A camera drone's wings have 0.8 mm plastic skins that would ripple under load, and this strip, eight to an aircraft and 1,600 a year, holds them straight between the ribs. It lies inside the skin along 43.5 or 53.5 % of the chord, where the surface is straight and swept about 24°, from the face of a rib 389.5 mm from the aircraft's centre line out to a servo bay that begins at 984 mm, and crosses ribs at 570, 750 and 933.5 mm that allow notches up to 5.5 mm deep. Neighbouring strips are up to 38 mm away, and the air presses on the skin with 0.5 kPa.

Between ribs the strip is a small beam about 200 mm long. It gathers 0.5 kPa over 38 mm, or 0.019 N/mm, which makes a moment of 95 N mm.

Spruce is stiff for its weight, glues well and costs only a saw cut. Standing 5 mm high and 3 wide, it sees 95 / 12.5 = 7.6 MPa, far below its strength, and bends a little over a millimetre. Laid flat it would bend nearly three times as much. The height also stays inside the notches, so the strip passes three ribs in one piece.

The skin is straight along its path, so a plain rectangular bar fits without bending or shaping. At 645 mm it starts at the joiner rib and ends just short of the servo bay. One length serves both chord positions, both skins and both wings.

The model, in CadQuery:

```python
"""Middle stringer."""

import cadquery as cq

STRINGER_W, STRINGER_H = 3, 5
STRINGERS = {"Middle": 645}  # length
kind = "Middle"

result = cq.Workplane("XY").box(STRINGERS[kind], STRINGER_H, STRINGER_W, centered=(False, True, True))
```
